A right-hand mecanum wheel holds its twelve rollers between two equal plates. Design that plate; four per platform make 20 a year.

Datum: wheel axis, and the plate's inner face, which lies 36 mm from the wheel's mid-plane.
- The hub has a 30 mm spigot 2.5 mm high, six M5 threads on a 50 mm circle, and two 5 mm dowels on that circle, midway between threads.
- Roller axles cross the mid-plane 86.6 mm from the wheel's axis, 30° apart and at 45° to it. Each is a sleeve 76 mm long, to be gripped square at its ends by an M4 bolt.
- The rollers are 72 mm long and up to 30 mm across, and must turn freely.
- Nothing may pass a radius of 97 mm, so that the wheel clears sills.
- One roller may put its whole load on one plate: 350 N radially and 120 N along the wheel's axis.

Each sleeve needs a face at 45° to the plate. Twelve tabs bent from the plate give these without joints, and 5052-H32 bends well at 4 mm with a 5 mm inside radius. A laser cuts the star, with a relief at each bend's foot.

At the foot of its bend a finger is 18.5 mm wide, so its section modulus is about 50 mm³. The radial load acts 11 mm out of the plate's plane, and the thrust 21 mm further out. Bending is 350 × 11 + 120 × 21 = 6,400 N mm, or about 130 MPa. The tab's sideways offset adds 350 × 22 / 228 = 34 MPa. With yield near 190, the margin is small.

Bends vary, so the 4.5 mm tab holes are drilled in a jig afterwards. The tabs' outer edges follow a circle of 96.1 mm radius.

The angle between two plates decides whether the axles line up. One dowel therefore has a reamed hole and the other a milled slot. The six screw holes stay loose at 5.5 mm.

The part in FreeCAD (millimetres):

```python
"""Right side plate. Its outer face lies at z = 0 and its inner face at z = 4, and the tabs are bent up."""

from math import cos, hypot, radians, sin, sqrt, tan

import FreeCAD as App
import Part
from FreeCAD import Vector

ROOT2 = sqrt(2)
CLEARANCE = {3: 3.4, 4: 4.5, 5: 5.5, 6: 6.6, 8: 9}
BEND_R = {2: 2, 3: 4, 4: 5}  # inside radius by thickness
WHEEL_R = 101.6
ROLLERS = 12
ROLLER_ANGLE = 45
ROLLER_D = 30
ROLLER_CIRCLE = WHEEL_R - ROLLER_D / 2
AXLE_L = 76
HUB_L = 72
SPIGOT_D = 30
HUB_BOLT_CIRCLE = 50
HUB_BOLTS = 6
PLATE_DOWEL_HOLE = 5.03
SIDE_T, SIDE_ROOT_R = 4, 60
FINGER_ROOT, FINGER_TIP = (-12, 52), (9, 93.3)
TAB_ROOT, TAB_TIP, TAB_END, TAB_CORNER, TAB_RELIEF, TAB_BORE = 66, 79, 6.5, 4, 2, CLEARANCE[4]
SILL = 5.5  # the tabs, bolt heads and nuts stay so far inside the tread, and pass over a sill of 5
TAB_CREASE = AXLE_L / ROOT2 - HUB_L / 2
TAB_SETBACK = BEND_R[SIDE_T] * tan(radians(ROLLER_ANGLE / 2))
TAB_START = TAB_CREASE - TAB_SETBACK
TAB_HOLE = (HUB_L - AXLE_L / ROOT2) / ROOT2 - TAB_SETBACK
DOWEL_SLOT = 6  # overall; one dowel places a piece, and the other lines it up in this slot, so their distance may be 0.4 off

Z_AXIS = Vector(0, 0, 1)


def pair(dx=0, dy=0):
    return [(-dx / 2, -dy / 2), (dx / 2, dy / 2)]


def ring_of(diameter, count, start=0):
    return [turned((diameter / 2, 0), start + 360 * k / count) for k in range(count)]


def turned(point, angle):
    c, s = cos(radians(angle)), sin(radians(angle))
    return (point[0] * c - point[1] * s, point[0] * s + point[1] * c)


HUB_DOWELS = pair(dy=HUB_BOLT_CIRCLE)


def around(shape):
    """One copy of the shape for each roller."""
    return [shape.rotated(Vector(0, 0, 0), Z_AXIS, 360 * k / ROLLERS) for k in range(ROLLERS)]


def upright_edges(shape):
    return [e for e in shape.Edges if abs(e.CenterOfMass.z - SIDE_T / 2) < 1e-4]


def flat_star():
    """The flat part of a right-hand side plate: a disc with one finger for each roller."""
    relief = TAB_START - TAB_RELIEF
    corners = [FINGER_ROOT, (relief, FINGER_ROOT[1]), (relief, TAB_ROOT), (TAB_START, TAB_ROOT), (TAB_START, FINGER_TIP[1]), FINGER_TIP, FINGER_ROOT]
    finger = Part.Face(Part.makePolygon([Vector(x, y, 0) for x, y in corners])).extrude(Vector(0, 0, SIDE_T))
    star = Part.makeCylinder(SIDE_ROOT_R, SIDE_T).multiFuse(around(finger)).removeSplitter()
    for radius, corner in ((SIDE_ROOT_R, 3), (hypot(relief, TAB_ROOT), 1.5), (hypot(*FINGER_TIP), 5)):
        edges = [e for e in upright_edges(star) if abs(hypot(e.CenterOfMass.x, e.CenterOfMass.y) - radius) < 1e-4]
        star = star.makeFillet(corner, edges)
    star = star.cut(Part.makeCylinder((SPIGOT_D + 0.2) / 2, SIDE_T))
    for x, y in ring_of(HUB_BOLT_CIRCLE, HUB_BOLTS):
        star = star.cut(Part.makeCylinder(CLEARANCE[5] / 2, SIDE_T, Vector(x, y, 0)))
    return star


def flat_tab():
    """A tab, with x measured from the end of its bend; its outer edge follows the wheel's circle."""
    end = TAB_HOLE + TAB_END
    root = Vector(0, FINGER_TIP[1], 0)
    sides = Part.makePolygon([root, Vector(0, TAB_ROOT, 0), Vector(end, TAB_TIP, 0), tab_edge(end)])
    rim = Part.Arc(tab_edge(end), tab_edge(TAB_HOLE), root).toShape()
    tab = Part.Face(Part.Wire(sides.Edges + [rim])).extrude(Vector(0, 0, SIDE_T))
    tab = tab.makeFillet(TAB_CORNER, [e for e in upright_edges(tab) if abs(e.CenterOfMass.x - end) < 1e-4])
    return tab.cut(Part.makeCylinder(TAB_BORE / 2, SIDE_T, Vector(TAB_HOLE, ROLLER_CIRCLE, 0)))


def tab_edge(x):
    across = TAB_START + (BEND_R[SIDE_T] + SIDE_T + x) / ROOT2
    return Vector(x, sqrt((WHEEL_R - SILL) ** 2 - across ** 2), 0)


def dowel_slot(x, y):
    r = PLATE_DOWEL_HOLE / 2
    h = DOWEL_SLOT / 2 - r
    a, b = Vector(x + r, y - h, 0), Vector(x + r, y + h, 0)
    c, d = Vector(x - r, y + h, 0), Vector(x - r, y - h, 0)
    outline = Part.Wire([
        Part.LineSegment(a, b).toShape(),
        Part.Arc(b, Vector(x, y + DOWEL_SLOT / 2, 0), c).toShape(),
        Part.LineSegment(c, d).toShape(),
        Part.Arc(d, Vector(x, y - DOWEL_SLOT / 2, 0), a).toShape(),
    ])
    return Part.Face(outline).extrude(Vector(0, 0, SIDE_T))


TAB_BEND = (Vector(TAB_START, 0, SIDE_T + BEND_R[SIDE_T]), Vector(0, -1, 0))

section = Part.Face(Part.makePolygon([
    Vector(TAB_START, TAB_ROOT, 0),
    Vector(TAB_START, FINGER_TIP[1], 0),
    Vector(TAB_START, FINGER_TIP[1], SIDE_T),
    Vector(TAB_START, TAB_ROOT, SIDE_T),
    Vector(TAB_START, TAB_ROOT, 0),
]))
bend = section.revolve(*TAB_BEND, ROLLER_ANGLE)
tab = flat_tab().translated(Vector(TAB_START, 0, 0)).rotated(*TAB_BEND, ROLLER_ANGLE)
tab = bend.fuse(tab)

plate = flat_star()
plate = plate.cut(Part.makeCylinder(PLATE_DOWEL_HOLE / 2, SIDE_T, Vector(*HUB_DOWELS[0], 0)))
plate = plate.cut(dowel_slot(*HUB_DOWELS[1]))
plate = plate.multiFuse(around(tab)).removeSplitter()

result = plate
Part.show(result)
```
